A towing bumper hangs on two brackets. Each has an upright 8 mm plate with a 6 mm flange welded square to its outboard face, and the flange is bolted to the car's rear panel. This part stiffens that corner.

From the corner, at the common top edge of plate and flange:
- The flange runs 140 mm outboard and 92 mm down. Its M10 bolts are 28 and 112 mm out, 24 and 76 mm down, with 20 mm washers on the corner's side.
- The plate runs 64 mm toward the bumper. Its top M12 bolt is 36 mm from the flange and 26 mm down, with a 24 mm washer. All bolts are tightened from within the corner.
- The bumper's deck passes 5 mm above the top edge. The plate's M12 holes are slots, 26 x 12.5 mm at 45°, so the bolts can still be started with the bumper 5 mm low, if it also stands about 5 mm farther from the car.
- The flange bolts may have to carry 11 kN, pulling square to the flange.
- Two per bumper, 3,000 a year; road salt.

Without a stiffener the flange would be a 6 mm strip, 92 mm high, bending about the plate: 11 kN at a mean of 70 mm is 0.77 kNm on 552 mm³, about 1,400 MPa. It would fold.

A flat plate across the corner turns that into bending on edge. I use 6 mm S355, laser-cut and welded along both legs, 120 mm on the flange and 58 mm on the plate. At its root the section is 6 x 58²/6 = 3,360 mm³, so it could take the whole moment alone at 230 MPa. The outer edge slopes down to 8 mm at the tip, as the moment falls off toward the last bolts.

It lies level with the top edge, above all the bolts. Its underside is then 8 mm clear of the highest washers, and a wrench comes in from below. The deck, 5 mm above, can also rest on it while the bolts are being started.

CAD program (CadQuery, mm):

```python
"""Gusset. Lies above the bumper bolts, so that a wrench reaches them from below; the deck rests on it while they are started.
The origin is in the corner at mid-thickness, 3 mm below the top edge; x runs along the flange, -y along the plate."""

import cadquery as cq

HEAVY = 6

gusset = (
    cq.Workplane("XY")
    .polyline([(0, 0), (120, 0), (120, -8), (8, -58), (0, -58)])
    .close()
    .extrude(HEAVY / 2, both=True)
)

result = gusset
```
